The rotating half of a cable swivel on a robot arm carries the conduit's elbow and follows it round. Datum: its own lower edge, z = 0, on the swivel's axis.
- Bearing 6808, outside 52 mm, from z 14 to z 21. It sits on a fixed post and must be held both ways, yet come apart with a hex key.
- Fixed post inside: 43 mm across below the bearing, 40 mm above it, ending at z 25; a snap ring on it is 43.6 mm across.
- Fixed foot below: ends at z −1.
- Conduit elbow: M40 × 1.5 male thread, 12 mm long, with a 54 mm collar above it.
- A cover with a 66.5 mm hole must lift off over this part.
- Turns ±147.5° under the conduit's light pull. Yearly need: 1,200.

I turn the sleeve from 6061: the bearing's seat from below, the conduit's thread from above.

The outside is 65 mm, which passes the cover's hole with 0.75 mm all round. The bearing enters a 52.02 mm bore and meets a shoulder at z 21, so the sleeve rests on its outer ring. Two M4 screws, set across the wall at z 12, reach in just under that ring and keep the sleeve from lifting off. Their tips end at 24 mm radius, 2.5 mm clear of the fixed post. The wall there is 6.5 mm, so flat seats 2.5 mm deep still leave 4 mm of thread.

Above the shoulder, the bore is 49 mm to clear the snap ring, then 42 mm from the post's end upward, and last M40 × 1.5 over the top 14 mm. A cone narrows the outside to 56 mm, just wider than the elbow's collar. The whole sleeve is 48 mm high.

The part in build123d (millimetres):

```python
"""Swivel sleeve."""

import math
from typing import NamedTuple
from build123d import *

LEAD_IN = 0.5
COARSE = {3: 0.5, 4: 0.7, 5: 0.8, 6: 1.0, 8: 1.25}


class Holes(NamedTuple):
    """Holes of one size that enter a face. kind: plain, flat (counterbore), ream or tap (through), blind ream or blind tap."""
    face: Plane
    spots: list
    d: float
    depth: float
    kind: str = "plain"

    @property
    def drilled(self):
        return self.depth + {"blind tap": 3 * COARSE.get(self.d, 0), "blind ream": 1}.get(self.kind, 0)

    @property
    def core(self):
        """The size of the drill."""
        return round(self.d - COARSE[self.d], 2) if "tap" in self.kind else round(self.d - 0.2, 1) if "ream" in self.kind else self.d

    def seats(self, grip=0):
        """Where the screws' heads bear, with that much clamped under them."""
        return [self.face.location * Pos(x, y, grip) for x, y in self.spots]


def side(angle, r, z):
    """The face at radius r that looks outward at that angle."""
    c, s = math.cos(math.radians(angle)), math.sin(math.radians(angle))
    return Plane((r * c, r * s, z), x_dir=(-s, c, 0), z_dir=(c, s, 0))


CENTRE = [(0, 0)]
COVER_TOP = 544
COVER_WALL = 2.5
USER_T = 3
BRACKET_Z = COVER_TOP - COVER_WALL - USER_T
BEARING_6808 = (40, 52, 7)
SWIVEL_SEAT = 27.5
CLIP_Z = SWIVEL_SEAT + BEARING_6808[2]
SLEEVE_Z, SLEEVE_D, SLEEVE_NECK, SLEEVE_H, SLEEVE_THREAD = 552, 65, 56, 48, (40, 1.5, 14)  # M40 x 1.5 for the conduit's elbow
SLEEVE_SEAT = BRACKET_Z + CLIP_Z - SLEEVE_Z
SLEEVE_OUTSIDE = [(SLEEVE_D - 1, 0), (SLEEVE_D, LEAD_IN), (SLEEVE_D, 18), (SLEEVE_NECK, 24), (SLEEVE_NECK, SLEEVE_H - LEAD_IN), (SLEEVE_NECK - 1, SLEEVE_H)]
SLEEVE_INSIDE = [(BEARING_6808[1] + 1, 0), (BEARING_6808[1] + 0.02, LEAD_IN), (BEARING_6808[1] + 0.02, SLEEVE_SEAT), (49, SLEEVE_SEAT), (49, 25), (42, 25), (42, SLEEVE_H - SLEEVE_THREAD[2]),
                 (SLEEVE_THREAD[0], SLEEVE_H - SLEEVE_THREAD[2]), (SLEEVE_THREAD[0], SLEEVE_H)]
SLEEVE_SPOTS = [Holes(side(a, SLEEVE_D / 2, SLEEVE_SEAT - BEARING_6808[2] - 2), CENTRE, 8, 2.5, "flat") for a in (0, 180)]
SLEEVE_TAPS = [spot._replace(d=4, depth=7, kind="tap") for spot in SLEEVE_SPOTS]


def half_section(outside, inside=()):
    """The half section of a turned piece from (diameter, z) along its outside and its bore."""
    inside = inside or [(0, outside[0][1]), (0, outside[-1][1])]
    with BuildSketch(Plane.XZ) as section:
        Polygon(*[(d / 2, z) for d, z in [*outside, *reversed(inside)]], align=None)
    return section.sketch


def discs(plane, spots, d):
    with BuildSketch(plane) as sketch:
        with Locations(*spots):
            Circle(d / 2)
    return sketch.sketch


def drill(*sets):
    for holes in sets:
        extrude(discs(holes.face, holes.spots, holes.d), -holes.depth, mode=Mode.SUBTRACT)
        if "blind" in holes.kind:
            extrude(discs(holes.face, holes.spots, holes.core), -holes.drilled, mode=Mode.SUBTRACT)


with BuildPart() as sleeve:
    revolve(half_section(SLEEVE_OUTSIDE, SLEEVE_INSIDE), Axis.Z)
    drill(*SLEEVE_SPOTS, *SLEEVE_TAPS)

result = sleeve.part
```
